A thruster sends its torque through a closed cup by magnets. This part turns in the water around the cup and drives the propeller. Positions run outward from the pod's mouth.

- Fixed collar up to 6. Cup: 19 mm outside, ending at 25.5, hollow to 21.5 and solid beyond.
- Fixed journals: 10 mm from 25.5 to 38, and a 4 mm pin from 39.5 to 56.8 with a thrust face at each end.
- Bushes: one 10 × 12 × 6; two flanged 4 × 5.5 × 6, flanges 0.75.
- Magnet ring 22 × 27 × 12, from 8.5 to 20.5, behind a steel liner 21 × 22 × 16 that starts at 7. Both are cast in with epoxy, which barely sticks to slippery plastics.
- Propeller hub: from 44 to 53.2, bore 10.2 with flats 8.6 apart, held by a DIN 6799-8 clip.
- 0.12 N m, 4,000 rpm, sandy sea water. A worn bush must not let steel rub the cup's thin wall.
- 150 a year.

The part spins in salt water, so I want no metal: acetal doesn't corrode. Turning cuts all the seats in one chucking, which keeps the 1 mm gap between liner and cup even.

The bell is 32 mm outside with a 28 mm pocket for magnet and epoxy. Three flutes and a ring groove key the epoxy, since it won't bond to acetal. The front bush sits at 26.5, close behind the cup, and the last one at the far end. Together they span about 30 mm and limit tilt.

Behind the liner a 19.8 mm land surrounds the cup's solid end with 0.4 mm of gap. When the bushes wear, this plastic touches first, before the liner reaches the thin wall. Four 2.5 mm holes let water through and throw grit out.

The tail is 10 mm with flats 8.4 apart and a clip groove, so the propeller comes off by itself.

CAD program (FreeCAD, mm):

```python
"""Wet rotor."""

from math import cos, radians, sin

import FreeCAD as App
import Part
from FreeCAD import Vector

EDGE = 0.3  # broken edges and lead-ins
MAGNET_Z = 8.5
MAGNET_L = 12
WET_MAGNET = (22, 27)
MAGNET_END = MAGNET_Z + MAGNET_L
CUP_D = 19
CUP_END = 25.5
STUB_END = 36
BELL_Z = 7
BELL_D = 32
LINER_D = WET_MAGNET[0]
LINER_L = 16
POT_D = 28
POT_END = MAGNET_END + 0.5
RUB_BORE = CUP_D + 0.8  # after 0.3 of bush wear this land meets the cup's solid end, with the liner still 0.25 off the pressure wall
FLUSH_D, FLUSH_Z = 2.5, (25, 35)  # water passes the cup and the front bush, and throws grit out here
JOURNAL_D, JOURNAL_END = 10, STUB_END + 2  # the fixed journal that carries the front bush, and where it ends
BELL_FLOOR, FRONT_BUSH_D, FRONT_BUSH_L = CUP_END + 1, 12, 6  # close behind the magnets, so that the bushes span 30
PIN_Z = JOURNAL_END + 1.5
KEY_D, KEY_PCD, KEY_END, KEY_RING_D, KEY_RING_W = 3, 27, 16, 29.4, 1.6  # flutes and groove that key the wet magnet's epoxy
BUSH_D = 5.5
HUB_D, HUB_Z, HUB_END = 13, 44, 53.2
CLIP_GROOVE = 8
CLIP_T = 1
ROTOR_END = 55.8
ROTOR_FLOOR, DRIVE_D, DRIVE_FLATS = PIN_Z + 1, 10, 8.4
CLIP_GROOVES = [(CLIP_GROOVE, HUB_END + 0.55, CLIP_T + 0.1)]
ROTOR_OUTSIDE = [(BELL_D, BELL_Z, EDGE), (BELL_D, 17), (BELL_D - 1.2, 21.5), (BELL_D - 6, 27), (HUB_D, HUB_Z), (DRIVE_D, HUB_Z), (DRIVE_D, ROTOR_END, EDGE)]
ROTOR_INSIDE = [(POT_D, BELL_Z), (POT_D, POT_END), (LINER_D, POT_END), (LINER_D, BELL_Z + LINER_L), (RUB_BORE, BELL_Z + LINER_L), (RUB_BORE, BELL_FLOOR),
                (FRONT_BUSH_D, BELL_FLOOR, EDGE), (FRONT_BUSH_D, BELL_FLOOR + FRONT_BUSH_L), (JOURNAL_D + 1, BELL_FLOOR + FRONT_BUSH_L), (JOURNAL_D + 1, ROTOR_FLOOR),
                (BUSH_D, ROTOR_FLOOR), (BUSH_D, ROTOR_END)]


def polar(r, angle):
    return r * cos(radians(angle)), r * sin(radians(angle))


KEYS = [polar(KEY_PCD / 2, 120 * k) for k in range(3)]


def chamfered(outline):
    """A turned outline as radii and places from the axis round to the axis, with its chamfers worked in."""
    rows = [(0, outline[0][1]), *outline, (0, outline[-1][1])]
    spots = [Vector(row[0] / 2, 0, row[1]) for row in rows]
    points = []
    for k, row in enumerate(rows):
        if len(row) > 2:
            points += [spots[k] + (spots[n] - spots[k]).normalize() * row[2] for n in (k - 1, k + 1)]
        else:
            points.append(spots[k])
    return points


def turned(outline):
    points = chamfered(outline)
    face = Part.Face(Part.makePolygon(points + points[:1]))
    return face.revolve(Vector(0, 0, 0), Vector(0, 0, 1), 360)


def clip_groove(root, z, width):
    base = Vector(0, 0, z - width / 2)
    return Part.makeCylinder(root / 2 + 4, width, base).cut(Part.makeCylinder(root / 2, width, base))


def rotor_keys():
    ring = Part.makeCylinder(KEY_RING_D / 2, KEY_RING_W, Vector(0, 0, KEY_END - KEY_RING_W))
    flutes = [Part.makeCylinder(KEY_D / 2, KEY_END - BELL_Z, Vector(x, y, BELL_Z)) for x, y in KEYS]
    return ring.multiFuse(flutes).removeSplitter()


part = turned(ROTOR_OUTSIDE).cut(turned(ROTOR_INSIDE))
for root, z, width in CLIP_GROOVES:
    part = part.cut(clip_groove(root, z, width))
part = part.cut(rotor_keys())
for z in FLUSH_Z:
    part = part.cut(Part.makeCylinder(FLUSH_D / 2, 2 * BELL_D, Vector(-BELL_D, 0, z), Vector(1, 0, 0)))
flat_w = HUB_D - DRIVE_FLATS / 2
for x in (-HUB_D, DRIVE_FLATS / 2):
    part = part.cut(Part.makeBox(flat_w, 2 * HUB_D, HUB_END, Vector(x, -HUB_D, HUB_Z)))

result = part.removeSplitter()
Part.show(result)
```
